Three motor phases meet the supply cable in a metal terminal box. Design the insulating board that carries their terminals.

The board rests on two metal bosses, 9 mm across at the top and 52 mm apart, and is held there by M4 cap screws from above, with heads 7 mm across and 4 mm high. The box's floor is 3.8 mm below its underside. There is room for 66 mm of length and 18 mm of width.

Each phase has an M4 x 16 brass hexagon bolt, head down, 7 mm across flats and 2.8 mm high. Ring lugs 8 mm wide lie on the board, with nuts and 9 mm washers above. The fitter has one spanner and can't reach the heads.

The supply is 600 V DC, switched, with 8.2 A continuous and 33 A peaks. Air in the box gets hot from the winding, and the nuts must not work loose because the board creeps. 5,000 boards a year.

Hot air and clamped nuts rule out a plastic that creeps, so the board is compression-moulded phenolic, 14 x 62 x 7 mm, with 1.5° of draft.

The bolts stand 14 mm apart, which leaves 6 mm between lugs and 5 mm between washers. Ribs 2.5 mm high cross the board between the terminals and outside the end ones. A leakage path from lug to lug has to go over or round a rib and comes to about 10 mm.

Underneath, hexagonal pockets 7.3 mm across flats hold the bolt heads, so one spanner is enough. They are 4 mm deep. The heads sit 1.2 mm inside them, with 3 mm of board left to clamp on. That keeps them about 5 mm from the metal floor and bosses. Above the board it is tighter: the fixing screws stand 12 mm from the end bolts, which leaves 4 mm of air between the end washers and the earthed screw heads, and the ribs are too low to part them. Both distances are little for 600 V, so the box has to stay clean and dry, and no loose strand may stick out at the end terminals.

All five holes taper to 4.3 mm at the top, so they come straight out of the mould and need no drilling.

The part in FreeCAD (millimetres):

```python
"""Terminal board."""

import math

import FreeCAD as App
import Part
from FreeCAD import Vector

TERMINAL_BOARD = (14, 62, 7)
TERMINAL_PITCH = 14
TERMINAL_FIX = 52
HEAD_POCKET = 4


def rounded_rectangle(w, l, r, z):
    x, y = w / 2 - r, l / 2 - r
    corners = ((x, y, 0), (-x, y, 90), (-x, -y, 180), (x, -y, 270))
    arcs = [
        Part.Arc(Part.Circle(Vector(cx, cy, z), Vector(0, 0, 1), r), math.radians(a), math.radians(a + 90))
        for cx, cy, a in corners
    ]
    edges = []
    for arc, following in zip(arcs, arcs[1:] + arcs[:1]):
        edges.append(arc.toShape())
        edges.append(Part.LineSegment(arc.EndPoint, following.StartPoint).toShape())
    return Part.Wire(edges)


def tapered_block(w, l, r, z, amount, taper):
    inset = amount * math.tan(math.radians(taper))
    bottom = rounded_rectangle(w, l, r, z)
    top = rounded_rectangle(w - 2 * inset, l - 2 * inset, r - inset, z + amount)
    return Part.makeLoft([bottom, top], True, True)


def hexagon(apothem, z):
    r = apothem / math.cos(math.radians(30))
    points = [Vector(r * math.cos(math.radians(60 * i)), r * math.sin(math.radians(60 * i)), z) for i in range(6)]
    return Part.makePolygon(points + points[:1])


width, length, height = TERMINAL_BOARD
board = tapered_block(width, length, 3, 0, height, 1.5)

# creepage ribs
rib = tapered_block(width - 1, 1.6, 0.6, height, 2.5, 3)
ribs = [rib.translated(Vector(0, i * TERMINAL_PITCH, 0)) for i in (-1.5, -0.5, 0.5, 1.5)]
board = board.multiFuse(ribs).removeSplitter()

# keep the bolts from turning
pocket_inset = HEAD_POCKET * math.tan(math.radians(1))
pocket = Part.makeLoft([hexagon(3.65, 0), hexagon(3.65 - pocket_inset, HEAD_POCKET)], True, True)
for y in (-TERMINAL_PITCH, 0, TERMINAL_PITCH):
    board = board.cut(pocket.translated(Vector(0, y, 0)))

for y in (-TERMINAL_FIX / 2, -TERMINAL_PITCH, 0, TERMINAL_PITCH, TERMINAL_FIX / 2):
    board = board.cut(Part.makeCone(2.3, 2.15, height, Vector(0, y, 0)))

result = board
Part.show(result)
```
